The upper edge of a trawl net hangs on a rope, and each end of that rope needs an anchorage on the trawl's beam socket, a steel tube 96 mm in diameter. The rope ends in a flat eye, 30 mm across and 8 mm thick, held by an M8 screw. The screw stands upright, 126 mm behind the socket's axis, and the eye lies flat just above the axis's height. The rope leaves inward and about 24° aft. If one side's whole 1 kN of towing pull passes through it, its tension is 2.5 kN. It works in salt water; make four a year.

The rope pulls mostly sideways, so this is a short cantilever loaded in its own plane. A flat plate lying level is strongest that way.

From the socket's surface to the screw is 126 - 48 = 78 mm. The inward part of the pull is 2.3 kN, which bends the foot by 178 N m. With a section 32 mm wide and 8 mm thick, that is 178,000 / 1,365 = 130 MPa. The aft part, 1 kN, adds 4 MPa of tension. As the eye lies on the plate, it pulls 8 mm above the plate's middle, which bends the foot the weak way by 8 N m, or 8,000 / 341 = 23 MPa. Together that is 157 MPa at the foot's upper outer corner, still inside S235's 235 MPa. The inward part also twists the plate by 18 N m, but that shear, about 32 MPa, is greatest at mid-width, where the sideways bending is nil.

The end is a half round about the 9 mm hole, which leaves 11.5 mm of steel round the screw and no corner to catch the net. The square foot is welded to the socket; across 8 mm of thickness the tube curves away by less than 0.2 mm, so it needs no shaping. The plate is laser-cut with its hole, tumbled to take the edges off, and painted after welding.

The model, in OpenSCAD:

```openscad
// Headrope lug. The origin is on the screw's axis at the plate's underside, x points aft and z up; the socket's axis runs along y at x = -126, z = 4.

$fn = 96;

LUG_T = 8;
HEADROPE_LUG_W = 32;
SOCKET_D = 96;
HEADROPE_X = 126;
CLEARANCE_M8 = 9;

reach = HEADROPE_X - SOCKET_D / 2;
width = HEADROPE_LUG_W;
eps = 0.5;

module tab() {
    difference() {
        linear_extrude(LUG_T) {
            circle(d = width);
            translate([-reach, -width / 2]) square([reach, width]);
        }
        translate([0, 0, -eps]) cylinder(d = CLEARANCE_M8, h = LUG_T + 2 * eps);
    }
}

tab();
```
